Design the end piece of a robot wrist that carries a refuelling tool. The wrist is hollow and purged with air at a few millibar, so this piece also closes its end. One per robot, 100 a year.

Requirements:
- Wrist side: a spigot 79 mm across and 16 mm long. From its root it has a 4 mm pin at 3 mm, 3 mm proud, eight evenly spaced radial M4 threads at 6.5 mm, with the pin midway between two of them, and an O-ring at 11.5 to 14.2 mm on a 77 mm step.
- Tool side: ISO 9409-1-50-4-M6, with four M6 on a 50 mm circle, a 6 mm dowel on the same circle, a 31.5 mm recess and 63 mm outside. The tool's screws engage 8 mm.
- A G1/8 air inlet and an M8 × 1 earth socket must enter the hollow from the side.
- Load: a 10 kg tool centred 0.24 m ahead, and up to 84 N m of bending if a car drags the nozzle.
- Petrol vapour and hose-down.

Both faces are round and must share one axis, so the piece is turned from 6061 bar and only the holes and the pin's notch are left for the mill.

Toward the wrist it is a 90 mm sleeve. Its 79 mm bore narrows to 77 mm beyond the screw holes, where the O-ring seals. Behind the spigot a 69 mm room leaves a 10.5 mm wall, enough for the full thread of both side fittings.

The end has to stay airtight, so the M6 holes are blind: 10 mm of thread, with the drill's point stopping 1.5 mm short of the room. That sets the end's thickness at 16 mm, which is the 6 mm deep recess and the 10 mm floor under it.

The four M6 stand on a 35 mm square. At 84 N m each pulls 84 / (2 × 0.035) = 1.2 kN, which 8 mm of thread in aluminium carries.

The model, in CadQuery:

```python
"""Tool flange."""

import cadquery as cq

FLANGE_D, FLANGE_BODY, FLANGE_L, FLANGE_ROOM = 90, 37, 44, 29  # tool flange
ISO_D, ISO_PCD, ISO_PILOT, ISO_PILOT_L = 63, 50, 31.5, 6  # ISO 9409-1-50-4-M6
SEAL_STEP, SEAL_LEAD = 1, 2  # an O-ring passes the screw holes free, then a cone leads it into a narrower bore
PIN_D = 4
PIN_Z = 3
PIN_PLAY = 0.03
G18 = 9.73
SEAT = 88
SPIGOT, SPIGOT_L, SPIGOT_BORE = 79, 16, 69  # spigot that enters a port: outside, length, bore
SCREW_COUNT, SCREW_Z = 8, 6.5
SCREW_CLEAR, SCREW_SINK = 4.5, 9.56  # M4 countersunk, its head 0.3 deep
Z_STEP = SCREW_Z + SCREW_CLEAR / 2 + 0.25  # in a port, just past its screw holes
FLANGE_PORT_Z, PURGE_TURN, SIGNAL_TURN = 22.5, -30, 0  # purge inlet and tool socket
FLANGE_WALL = (FLANGE_D - SPIGOT_BORE) / 2


def turned(*corners):
    """A solid turned about z from corners (radius, z)."""
    return cq.Workplane("XZ").polyline(corners).close().revolve(360, (0, 0), (0, 1))


def radial_hole(d, turn):
    """The room of a threaded hole through the flange's wall, at its major diameter."""
    return (
        cq.Workplane("YZ", origin=(SPIGOT_BORE / 2 - 1, 0, FLANGE_PORT_Z))
        .circle(d / 2)
        .extrude(FLANGE_WALL + 1.5)
        .rotate((0, 0, 0), (0, 0, 1), turn)
    )


def make_tool_flange():
    r, socket, bore = FLANGE_D / 2, SPIGOT / 2, SPIGOT_BORE / 2
    iso, pilot = ISO_D / 2, ISO_PILOT / 2

    flange = turned(
        # From the floor to the mouth: sealing bore, cone, and the pilot bore that has the screw holes.
        (socket - SEAL_STEP, SPIGOT_L + 0.5),
        (socket - SEAL_STEP, Z_STEP + SEAL_LEAD),
        (socket, Z_STEP),
        (socket, 0.5),
        (socket + 0.5, 0),
        (r - 0.3, 0),
        (r, 0.3),
        # groove
        (r, FLANGE_BODY - 7),
        (r - 1, FLANGE_BODY - 7),
        (r - 1, FLANGE_BODY - 5),
        (r, FLANGE_BODY - 5),
        (r, FLANGE_BODY - 2),
        (r - 2, FLANGE_BODY),
        (iso, FLANGE_BODY),
        (iso, FLANGE_L - 0.5),
        (iso - 0.5, FLANGE_L),
        (pilot + 0.5, FLANGE_L),
        (pilot, FLANGE_L - 0.5),
        (pilot, FLANGE_L - ISO_PILOT_L),
        (0, FLANGE_L - ISO_PILOT_L),
        (0, FLANGE_ROOM - 1),
        (bore, FLANGE_ROOM - 1),
        (bore, SPIGOT_L + 0.5),
    )

    # countersunk screw holes, half a step off +x
    clear, sink = SCREW_CLEAR / 2, SCREW_SINK / 2
    end = (FLANGE_D - SPIGOT) / 2 + 1
    screw = (
        cq.Workplane("XZ")
        .polyline([(0.5, 0), (0.5, sink + 0.5), (clear - sink, clear), (-end, clear), (-end, 0)])
        .close()
        .revolve(360, (0, 0), (1, 0))
        .val()
    )
    flange = flange.cut(
        cq.Workplane("XY", origin=(0, 0, SCREW_Z))
        .polarArray(r, 180 / SCREW_COUNT, 360, SCREW_COUNT)
        .eachpoint(lambda loc: screw.moved(loc), True)
    )

    # M6 threads and the reamed pin hole of the tool's face
    thread = turned((0, 0.5), (3, 0.5), (3, -10), (2.5, -10), (2.5, -13), (0, -14.5)).val()
    flange = flange.cut(
        cq.Workplane("XY", origin=(0, 0, FLANGE_L))
        .polarArray(ISO_PCD / 2, 45, 360, 4)
        .eachpoint(lambda loc: thread.moved(loc), True)
    )
    reamed = turned((0, 0.5), (3, 0.5), (3, -8), (0, -9.8))
    flange = flange.cut(reamed.translate((0, ISO_PCD / 2, FLANGE_L)))

    flange = flange.cut(radial_hole(G18, PURGE_TURN)).cut(radial_hole(8, SIGNAL_TURN))

    # It takes the pin of the wrist's spigot, which clocks the flange.
    width = PIN_D + PIN_PLAY
    notch = (
        cq.Workplane("XY")
        .center((SPIGOT + SEAT) / 4, 0)
        .slot2D((SEAT - SPIGOT) / 2 + 2 + width, width)
        .extrude(PIN_Z + PIN_D / 2 + 0.5)
    )
    return flange.cut(notch)


result = make_tool_flange()
```
